Lower of two folding links that prop a drone's camera plate. Datum: its foot pivot; x points aft and y up when folded flat.

- Foot: an M4 screw through a fixed block must fasten into this link.
- Knee: M4 pivot at (36, 0), beside a 3 mm thick link 46 mm long.
- That link has four plain 3.2 mm holes, 7.5 mm from the knee, at 0, 45, 90 and 135 degrees, counted from aft downward when folded. One M3 screw through them, put in from that link's side, must lock the knee without a nut, in steps of 9 degrees up to 72 and of at most 27 up to 144.
- The locked knee bears 2.9 N m.
- Folded, the level camera plate lies 12 mm above the pivots and must rest on this link with up to 74 N. Flat camera screw heads hang up to 5 mm below it.
- Folded, a stud's tip at x = 17 stands 2.5 mm below the pivots. A fixed plate lies 12 mm below them.
- 50 a year.

Threads and bending both ask for metal, so this is 4 mm 6061-T6, laser-cut, then drilled and tapped.

The arm lies wholly above the pivot line and is 5.5 mm deep. Folded, it passes 2.5 mm over the stud and leaves 6.5 mm for the camera's screw heads. Where the arm meets the knee lobe, 2.0 N m on a 4 x 5.5 mm section gives 100 MPa, against a yield of 240 MPa.

The lobe has 11 mm radius, inside the 12 mm below. It carries six tapped M3 holes at 36 degree steps. Against the mating holes at 45 degrees, they work as a vernier and give these steps. Holes 9 degrees apart in one link would overlap.

A 3 mm wide toe rises from the foot to exactly 12 mm. Its end is round, so the level plate rests on a line 4 mm long. The toe leans, so 74 N passes 1.1 mm beside the middle of its root and gives 6 MPa of compression and 13 MPa of bending there, only 19 MPa in all, but a peak of about 170 MPa at that line (Hertz, with 7 GPa for the plate's phenolic laminate), against some 250 MPa that such laminate bears flatwise. The foot hole is tapped M4 and the knee hole is plain.

CAD program (CadQuery, mm):

```python
"""Lower stay. From the foot block to the knee, tapped for the foot's screw and the index screw; the level plate lies on its toe."""

import math
import cadquery as cq

M4_HOLE = 4.2
BLOCK_W, BLOCK_AXIS = 10, 12
LOWER_STAY_T = 4
LOWER_STAY_L = 36
STAY_W = 5.5
TOE_X = -2
TOE_R = 1.5
INDEX_R = 7.5
LOBE_R = 11
LOWER_INDEX = range(0, 181, 36)


def polar(r, angle, x=0, y=0):
    return x + r * math.cos(math.radians(angle)), y + r * math.sin(math.radians(angle))


def bar(a, b, width, thickness):
    """A round-ended bar between two centres."""
    dx, dy = b[0] - a[0], b[1] - a[1]
    return (
        cq.Workplane("XY")
        .center((a[0] + b[0]) / 2, (a[1] + b[1]) / 2)
        .slot2D(math.hypot(dx, dy) + width, width, math.degrees(math.atan2(dy, dx)))
        .extrude(thickness)
    )


def stay_body(length, thickness):
    """A stay's boss, its arm and the lobe round its knee, under one straight back."""
    half_chord = math.sqrt(LOBE_R**2 - STAY_W**2)
    lobe = (
        cq.Workplane("XY")
        .moveTo(length - half_chord, STAY_W)
        .threePointArc((length, -LOBE_R), (length + half_chord, STAY_W))
        .close()
        .extrude(thickness)
    )
    arm = cq.Workplane("XY").rect(length, STAY_W, centered=False).extrude(thickness)
    boss = cq.Workplane("XY").circle(BLOCK_W / 2).extrude(thickness)
    return lobe.union(arm).union(boss)


def index_holes(length, angles):
    return [polar(INDEX_R, -angle, length) for angle in angles]


stay = stay_body(LOWER_STAY_L, LOWER_STAY_T).union(
    bar((0, 0), (TOE_X, BLOCK_AXIS - TOE_R), 2 * TOE_R, LOWER_STAY_T)
)

# every corner of the outline lies at or below the straight back; the toe's round end is above it
stay = (
    stay.edges("|Z")
    .filter(lambda edge: edge.Center().y < STAY_W + 1)
    .fillet(1.5)
)

result = (
    stay.faces(">Z")
    .workplane(origin=(0, 0, 0))
    .pushPoints([(0, 0)])
    .hole(4)
    .pushPoints([(LOWER_STAY_L, 0)])
    .hole(M4_HOLE)
    .pushPoints(index_holes(LOWER_STAY_L, LOWER_INDEX))
    .hole(3)
)
```
